The lid of a thermal cycler turns on the two ends of this block and stays at any angle by friction. In mm from the middle of the lid's axis: x across, y rearward, z up.

- Lid: two cheeks, inner faces 116 apart, with a 1.6 nylon washer, 12 across, inside each. It opens 95 degrees.
- Each cheek turns on an M4 shoulder screw, shoulder 5.96, which presses the stack against the block's end with 510 N.
- A 4 mm stop pin at each end, at y 5, z -8.7, must stand out 8.
- Chassis: upright face at y 7, M4 nuts at x ±35, z -24.
- Housing: a ledge at z -16 under the block. Its slot and kerb leave 114 in length and are open to the rear; the room inside the kerb starts at y -10.4, the slot at y 4.4.
- Four wires come from the lid in front and go down through the ledge at y -2.5.

The clamped lid pulls up with 120 N. The block is seen when the lid is open. 1,500 a year.

Every cross-section is the same but for holes and a cable slot, so I saw the block from an aluminium extrusion and machine only those. Powder coating suits a part that is in view. The holes in the ends are plugged for it: a coat of 0.06 mm would narrow the 6 mm bores to 5.88 mm, too tight for the 5.96 mm shoulders.

The length follows from the lid: 116 less two washers of 1.6 mm is 112.8 mm. Above the axis the section is a 20 mm half round. Behind it a 4.5 mm leg runs down to z -30 and is screwed to the chassis. The lid pulls 9.25 mm in front of the leg's middle: 120 x 9.25 = 1,110 N mm, or about 3 MPa beside the screw holes.

Each end has a 6 mm bore, 6 mm deep, which guides the screw's shoulder, with the M4 thread beyond it. The stop pins are pressed 8 mm deep into holes 0.03 mm undersize.

An 18 x 11 mm slot takes the wires down through the middle. It is open to the front above the axis, or the wires would have to climb over the block.

The model, in FreeCAD:

```python
"""Hinge block. The lid turns on its ends; its leg is screwed to the chassis, and the lid's wires pass down its middle."""

import math
import FreeCAD as App
import Part
from FreeCAD import Vector

LEDGE = 167
BACK = 157
HINGE_SCREWS = [(s * 35, 159) for s in (1, -1)]
HINGE_Y = 150
HINGE_Z = 183
HINGE_R = 10
HINGE_X = 56.4
STOP_D = 4
STOP_R = 10
STOP_ANGLE = -60
CABLE_Y = 147.5
CABLE_SLOT = (18, 11)
HINGE_SEAT = 6
LEFT = Vector(-1, 0, 0)
RIGHT = Vector(1, 0, 0)
REAR = Vector(0, 1, 0)


def polar(r, angle):
    return r * math.cos(math.radians(angle)), r * math.sin(math.radians(angle))


def stepped(point, way, steps, tip):
    """A stepped drill of (radius, depth) steps, with its cone ending at the depth tip."""
    parts = []
    start = 0
    for r, end in steps:
        parts.append(Part.makeCylinder(r, end - start, point + way * start, way))
        start = end
    parts.append(Part.makeCone(r, 0, tip - start, point + way * start, way))
    return parts[0].multiFuse(parts[1:])


def bore(places, d, depth=8):
    """Drills through the leg at each place."""
    return [Part.makeCylinder(d / 2, depth, place - REAR * (depth / 2), REAR) for place in places]


STOP_HOLE = STOP_D - 0.03
HINGE_SECTION = [(-HINGE_R, 0), (-HINGE_R, LEDGE - HINGE_Z), (BACK - HINGE_Y, LEDGE - HINGE_Z), (BACK - HINGE_Y, -30), (11.5, -30), (11.5, -12), (HINGE_R, 0)]

# The section is closed by the round top
points = [Vector(-HINGE_X, y, z) for y, z in HINGE_SECTION]
top = Part.Arc(points[-1], Vector(-HINGE_X, 0, HINGE_R), points[0]).toShape()
section = Part.Wire(Part.makePolygon(points).Edges + [top])
body = Part.Face(section).extrude(Vector(2 * HINGE_X, 0, 0))

length, width = CABLE_SLOT
slot = Part.makeBox(length, width, 50, Vector(-length / 2, CABLE_Y - HINGE_Y - width / 2, HINGE_R - 40))
slot = slot.makeFillet(3.5, [e for e in slot.Edges if e.BoundBox.ZLength > 40])
body = body.cut(slot)
body = body.cut(Part.makeBox(width, 12, 20, Vector(-width / 2, -HINGE_R - 6, 0)))

for s, way in ((1, LEFT), (-1, RIGHT)):
    pivot = Vector(s * HINGE_X, 0, 0)
    body = body.cut(stepped(pivot, way, [(3, HINGE_SEAT), (2, 16), (1.65, 19)], 20))
    stop = Vector(s * HINGE_X, *polar(STOP_R, STOP_ANGLE))
    body = body.cut(stepped(stop, way, [(STOP_HOLE / 2, 8), (1.9, 9)], 10.1))

for hole in bore([Vector(x, HINGE_R, z - HINGE_Z) for x, z in HINGE_SCREWS], 4.5):
    body = body.cut(hole)

result = body.removeSplitter()
Part.show(result)
```
